This is the swinging arm of a 1 m hand shear; 1,000 a year. Positions are from the pivot, arm raised. The curved blade, 9.6 mm thick, spans radius 1,272 to 1,308 about (-679, 1187), from -60.5 to -16.5°, with eight M10 screws on radius 1,290, 5.66° apart. Its face lies 5.6 mm in front of the hub's front face. The hub takes a 32 mm bush and is clamped 18 mm thick between 94 mm rings. A fixed lug, 25 mm square at radius 67.5 and 232°, must end the 51.2° swing both ways. An M16 × 1.5 locking plunger sits at radius 66, 315°. The handle's fork starts at (571, 897), pointing 61°, with a 15.2 mm slot 68 deep and M8 screws at 15 and 50. The blade brings 1,900 N near the pivot and 560 N at 990 mm; its far end must spring 3 mm aside under about 135 N.

The sideways spring sets the thickness. As a cantilever about 100 mm deep, 20 mm plate bends 3 mm under some 130 N at 990 mm. At 15 mm it would give more than twice as much. I use S355, plasma-cut, with the rebate, hub faces and stop notch milled afterwards.

The blade lies in a rebate 5 mm deep. Its shoulder, at radius 1,272, takes the cutting thrust, so the screws only clamp. The plate ends 3 mm short of the cutting edge. Both hub faces are milled 1 mm deep over 104 mm, which gives the 18 mm thickness; front pad and rebate share one set-up, because together they place the blade.

Under the pivot, a tail of 82 mm radius carries the plunger's thread and a notch whose two shoulders meet the lug. At the other end, the same 5 mm step leaves a tongue 15 mm thick and 36 wide for the fork. Beside the hub, a throat of 8 mm radius runs back past the blade's heel and makes room for the offcut's end.

CAD program (OpenSCAD, mm):

```openscad
// Arm. The pivot is the origin; the face that carries the blade is on top.

$fn = 96;
SAG = 0.01;  // of the facets along the outline's arcs
EPS = 0.1;

function polar(length, angle) = length * [cos(angle), sin(angle)];

function turned(v, angle) = v.x * polar(1, angle) + v.y * polar(1, angle + 90);

function bearing(v) = atan2(v.y, v.x);

// The angle between the sides a and b of a triangle.
function corner(a, b, c) = acos((a * a + b * b - c * c) / (2 * a * b));

// The points of an arc, without its end.
function arc(centre, r, from, to) =
    let (steps = ceil(abs(to - from) / (2 * acos(1 - SAG / r))))
    [for (i = [0 : steps - 1]) centre + polar(r, from + (to - from) * i / steps)];

// The points that round the corner b between a and c.
function blend(a, b, c, r) =
    let (
        from = bearing(b - a),
        turn = bearing(c - b) - from,
        side = 90 * sign(turn),
        centre = b - polar(r * tan(abs(turn) / 2), from) + polar(r, from + side)
    )
    concat(arc(centre, r, from - side, from - side + turn), [centre + polar(r, from - side + turn)]);

M8_CLEAR = 8.4;
M10 = 10;
M16 = 16;
EDGE_Z = 750;
LOWER_L = 1000;
LOWER_T = 12;
BLADE_SCREWS = 8;
BEAM_L = 1053;
PAD_D = 104;
BEAM_X = LOWER_L - BEAM_L;
BEAM_TOP = EDGE_Z - LOWER_T;
BLOCK_W = 16;
BLOCK_H = 12;
HEEL_GAP = 1;
PIVOT = [10, EDGE_Z - 70];
ARC = [-679, 1187];  // centre of the cutting edge
EDGE_R = 1308;
UPPER_W = 36;
UPPER_SPAN = 44;
UPPER_PITCH = 5.66;
SEAT_R = EDGE_R - UPPER_W;
SCREW_R = EDGE_R - UPPER_W / 2;
ARM_R = EDGE_R - 3;
HEEL_A = bearing([BEAM_X + BLOCK_W + HEEL_GAP, BEAM_TOP + BLOCK_H] - PIVOT - ARC);
MID_A = HEEL_A + UPPER_SPAN / 2;
TIP_A = HEEL_A + UPPER_SPAN;
UPPER_AS = [for (i = [0 : BLADE_SCREWS - 1]) UPPER_PITCH * (i - (BLADE_SCREWS - 1) / 2)];
HEEL = [-21, 78];
HEEL_R = 108;
BACK_R = 1400;
BACK_FROM = -60;
BACK_TO = -23.3;
CHIN_A = 248;
BLEND_R = 40;
LOBE_R = 47;
THROAT_R = 8;  // the throat runs back past the blade's heel, and takes the offcut's end
TAIL_R = 82;  // under the pivot
TAIL_FROM = 220;
TAIL_TO = 325;
ARM_T = 20;
REBATE = 5;
REBATE_CORNER = 4;
REBATE_PAST = 0.07;
PAD = 1;
SWING = 51.2;
STOP_A = 232;
STOP_W = 25;
NOTCH_R = 50;
NOTCH_CORNER = 5;
HANDLE = [571, 897];
HANDLE_A = 61;
TONGUE_L = 68;
TONGUE_W = 36;
NECK = [-10, -18];
HUMP = [-60, 23];
HEAD_L = 100;
HANDLE_SCREWS = [15, 50];
BUSH_D = 32;
LOCK_R = 66;
LOCK_A = 315;

function on_handle(along, across = 0) = HANDLE + turned([along, across], HANDLE_A);

LOCK = polar(LOCK_R, LOCK_A);
ARM_SCREWS = [for (a = UPPER_AS) ARC + polar(SCREW_R, MID_A + a)];
TONGUE_HOLES = [for (s = HANDLE_SCREWS) on_handle(s)];
TONGUE_STEP = [for (p = [[-1, -1], [HEAD_L, -1], [HEAD_L, 1], [-1, 1]]) on_handle(p[0], p[1] * TONGUE_W)];

module arm_outline() {
    back = HEEL - polar(BACK_R + HEEL_R, BACK_FROM);
    throat = polar(LOBE_R + THROAT_R, bearing(ARC) + corner(norm(ARC), LOBE_R + THROAT_R, ARM_R + THROAT_R));
    throat_a = bearing(throat);
    start_a = bearing(throat - ARC);
    tip = [
        ARC + polar(ARM_R, TIP_A),
        on_handle(NECK[0], NECK[1]),
        on_handle(TONGUE_L, -TONGUE_W / 2),
        on_handle(TONGUE_L, TONGUE_W / 2),
        on_handle(0, TONGUE_W / 2),
        on_handle(HUMP[0], HUMP[1]),
        back + polar(BACK_R, BACK_TO)
    ];
    polygon(concat(
        arc(HEEL, HEEL_R, BACK_FROM + 180, CHIN_A),
        [HEEL + polar(HEEL_R, CHIN_A)],
        arc([0, 0], TAIL_R, TAIL_FROM, TAIL_TO),
        [polar(TAIL_R, TAIL_TO)],
        arc([0, 0], LOBE_R, TAIL_TO + acos(LOBE_R / TAIL_R) - 360, throat_a),
        arc(throat, THROAT_R, throat_a + 180, start_a + 180),
        arc(ARC, ARM_R, start_a, TIP_A),
        [tip[0]],
        blend(tip[0], tip[1], tip[2], BLEND_R),
        [tip[2], tip[3], tip[4]],
        blend(tip[4], tip[5], tip[6], BLEND_R),
        arc(back, BACK_R, BACK_TO, BACK_FROM)
    ));
}

// The room that the swing stop sweeps through the arm's tail.
module stop_notch() {
    offset(r = NOTCH_CORNER) offset(delta = -NOTCH_CORNER)
        difference() {
            polygon([
                turned([NOTCH_R / 2, -STOP_W / 2], STOP_A),
                turned([1.1 * TAIL_R, -STOP_W / 2], STOP_A),
                polar(1.4 * TAIL_R, STOP_A + SWING / 2),
                turned([1.1 * TAIL_R, STOP_W / 2], STOP_A + SWING),
                turned([NOTCH_R / 2, STOP_W / 2], STOP_A + SWING)
            ]);
            circle(NOTCH_R);
        }
}

module rebate() {
    from = HEEL_A - REBATE_PAST;
    to = TIP_A + REBATE_PAST;
    outer_r = EDGE_R + REBATE_CORNER;
    offset(r = REBATE_CORNER) offset(delta = -REBATE_CORNER)
        polygon(concat(
            arc(ARC, SEAT_R, from, to),
            [ARC + polar(SEAT_R, to)],
            arc(ARC, outer_r, to, from),
            [ARC + polar(outer_r, from)]
        ));
    polygon(TONGUE_STEP);
}

module holes() {
    circle(d = BUSH_D);
    for (p = ARM_SCREWS) translate(p) circle(d = M10);
    translate(LOCK) circle(d = M16);
    for (p = TONGUE_HOLES) translate(p) circle(d = M8_CLEAR);
}

module arm() {
    difference() {
        linear_extrude(ARM_T)
            difference() {
                arm_outline();
                stop_notch();
                holes();
            }
        translate([0, 0, ARM_T - REBATE])
            linear_extrude(REBATE + EPS)
                rebate();
        for (z = [0, ARM_T])
            translate([0, 0, z])
                cylinder(d = PAD_D, h = 2 * PAD, center = true);
    }
}

arm();
```
